One part, needed 4,000 times a year, has to serve as both the lower and the upper chamber of a submerged chiller pump, stacked on a vertical axis under a flat plate. The lower chamber draws tank liquid from below into a 50 mm impeller, 8 mm high with an 11 mm hub, which turns anticlockwise seen from above at 3,200 rpm and feeds a supply tube 38 mm to one side of the axis; the upper one leads liquid from a return tube, 38 mm to the other side, to the axis, and its floor holds a 20 mm shaft bush whose flange hangs 1 mm below. Four M3 screws pass through the stack 33 mm from the axis, at 60° to the line through the tubes, and the liquid, water with glycol or ethanol, is at -10 to 70 °C, with up to 0.35 bar in the lower chamber.

To serve in both places, the casing has the same outline after half a turn. Stacked that way, the upper floor roofs the lower channel, and a 10 mm hole through the upper casing takes the supply on to its tube.

Glass-filled PPS stays stiff in warm glycol or ethanol and takes up hardly any water. All recesses open upwards or go right through, so the mould needs no slides; the outside and the chamber have 1° of draft.

The casing is 13 mm high: a 3 mm floor, 0.5 mm running gap, 8 mm impeller, 0.5 mm more and the bush's 1 mm flange. The chamber is 56 mm wide, 3 mm clear of the impeller's rim. A 10 mm channel leaves it slanting with the rotation.

Walls are 3 mm, and a 5 mm blind pocket beside the through hole thins the solid lobe, leaving 2.1 mm towards the chamber and 2.2 mm towards the outside. The eye is reamed to 20 mm, as a moulded hole would grip the bush unevenly. Pressure parts the casings with at most 0.035 x (π x 28² + 180 for the channel) = 93 N, or 23 N per screw.

The part in build123d (millimetres):

```python
"""Pump casing. Two are stacked, half a turn apart: the lower is the pressure chamber, the upper leads the return to the axis."""

from math import cos, radians, sin
from build123d import *

STANDING = (Align.CENTER, Align.CENTER, Align.MIN)
CUT = Mode.SUBTRACT
WALL = 3
DRAFT = 1
CASING_H = 13
CHAMBER_D = 56
EYE_D = 20
CHANNEL = 10
RISER_R = 38
EAR_R = 33
EAR_ANGLES = (60, 120, 240, 300)
CORING, CORING_D = (-31.5, 8.5), 5


def polar(r, angle):
    return r * cos(radians(angle)), r * sin(radians(angle))


EARS = [polar(EAR_R, angle) for angle in EAR_ANGLES]


def volute(grow):
    """The chamber, with a channel that leaves it on a slant and ends under a tube."""
    with BuildSketch() as shape:
        Circle(CHAMBER_D / 2 + grow)
        SlotCenterPoint(((RISER_R + 12) / 2, -9), (RISER_R, 0), CHANNEL + 2 * grow)
    return shape.sketch


def casing_room():
    with BuildPart() as room:
        extrude(Pos(Z=CASING_H) * volute(0), WALL - CASING_H, taper=DRAFT)
    return room.part


reamed = True

with BuildPart() as casing:
    with BuildSketch(Plane.XY.offset(CASING_H)):
        with PolarLocations(0, 2):
            add(volute(WALL))  # the upper casing's floor roofs the lower one's channel
        with Locations(*EARS):
            Circle(4)
    extrude(amount=-CASING_H, taper=DRAFT)
    add(casing_room(), mode=CUT)
    Hole(EYE_D / 2 if reamed else EYE_D / 2 - 0.5)
    with Locations((-RISER_R, 0)):
        Cone(CHANNEL / 2 - 0.2, CHANNEL / 2, CASING_H, align=STANDING, mode=CUT)
    with Locations((*CORING, WALL)):
        Cone(CORING_D / 2 - 0.2, CORING_D / 2, CASING_H - WALL, align=STANDING, mode=CUT)  # keeps the walls even
    with Locations(*EARS):
        Cone(1.85, 1.7, CASING_H, align=STANDING, mode=CUT)

result = casing.part
```
